A servo's flat lead leaves its case through a notch and has to be held and protected there. Origin: on the lead's axis, in the outer face of the case wall, y outward, z up, mm.

- Lead: three round cores side by side, 4.5 × 1.5 overall.
- Notch: 8 wide in a 1.5 thick wall, from z −1.4 up to z 2, where a flat metal edge closes it.
- A hand tug on the lead must not reach the solder joints inside, and the lead must not kink at the wall.
- Inside, a circuit board's edge lies 1.6 behind the wall.
- Outside, nothing may rise above z 2, because the servo is tilted lead first into a tight cut-out.
- Dry air, with traces of gear grease.
- One for each servo, 10,000 a year.

The part must grip, bend and fill a notch, so it is moulded rubber; NBR stands the grease. The mould parts along the lead and a blade forms the slot.

The slot is 4.3 × 1.3 mm, 0.2 mm under the lead both ways, so the rubber clamps the cores. Rubber gives a little before it holds and taut copper does not, so the cores must be soldered with at least 1 mm of slack behind the grommet; only then does the rubber take a tug before the solder does. How hard a tug it holds is to be tested. The waist is as wide, thick and high as the notch, and the metal edge above holds it down.

Flanges 1.2 mm thick stand 1 mm past the notch on each side, inside and out, and keep the grommet from being pulled through. The inner one leaves 0.4 mm to the board.

Outside, a boot runs 3 mm beyond the flange and tapers by 6°, so the lead bends over soft rubber instead of the wall's edge. Flange and boot both stay at or below z 2.

CAD program (OpenSCAD, mm):

```openscad
// Lead grommet. Sits in the bottom cover's notch, under the sleeve; the origin is on the lead's axis, in the case's outer face

$fn = 96;
eps = 0.01;

WALL = 1.5;
Z_SLEEVE = 6.4;
NOTCH_W = 8;  // for the lead, so low that the servo tilts into a cut-out of 66.5 x 30.7
NOTCH_H = 3.4;
CORE_D = 1.5;  // cores of 0.5 mm2
Z_LEAD = 4.4;
LEAD_SLOT = [3 * CORE_D - 0.2, CORE_D - 0.2];  // the rubber grips the lead and takes a pull off the solder joints
BOOT_FLANGE = 1;
BOOT_FLANGE_T = 1.2;
BOOT_L = 3;
BOOT_H = 3.8;
BOOT_R = 1.6;
BOOT_TAPER = 6;

above = Z_SLEEVE - Z_LEAD;

// Centred in x, with its high sides at y and at the sleeve
module hanging(size, y) {
    translate([-size.x / 2, y - size.y, above - size.z])
        cube(size);
}

module boot() {
    for_x = NOTCH_W / 2 - BOOT_R;
    for_z = BOOT_H / 2 - BOOT_R;
    hull()
        for (x = [-for_x, for_x], z = [-for_z, for_z])
            translate([x, BOOT_FLANGE_T, z])
                rotate([-90, 0, 0])
                    cylinder(h = BOOT_L, r1 = BOOT_R, r2 = BOOT_R - BOOT_L * tan(BOOT_TAPER));
}

module lead_slot() {
    rotate([90, 0, 0])
        linear_extrude(4 * BOOT_L, center = true)
            hull()
                for (side = [-1, 1])
                    translate([side * (LEAD_SLOT.x - LEAD_SLOT.y) / 2, 0])
                        circle(d = LEAD_SLOT.y);
}

difference() {
    union() {
        hanging([NOTCH_W, WALL + 2 * eps, NOTCH_H], eps);
        hanging([NOTCH_W + 2 * BOOT_FLANGE, BOOT_FLANGE_T, NOTCH_H], -WALL);
        hanging([NOTCH_W + 2 * BOOT_FLANGE, BOOT_FLANGE_T, 2 * above], BOOT_FLANGE_T);
        boot();
    }
    lead_slot();
}
```
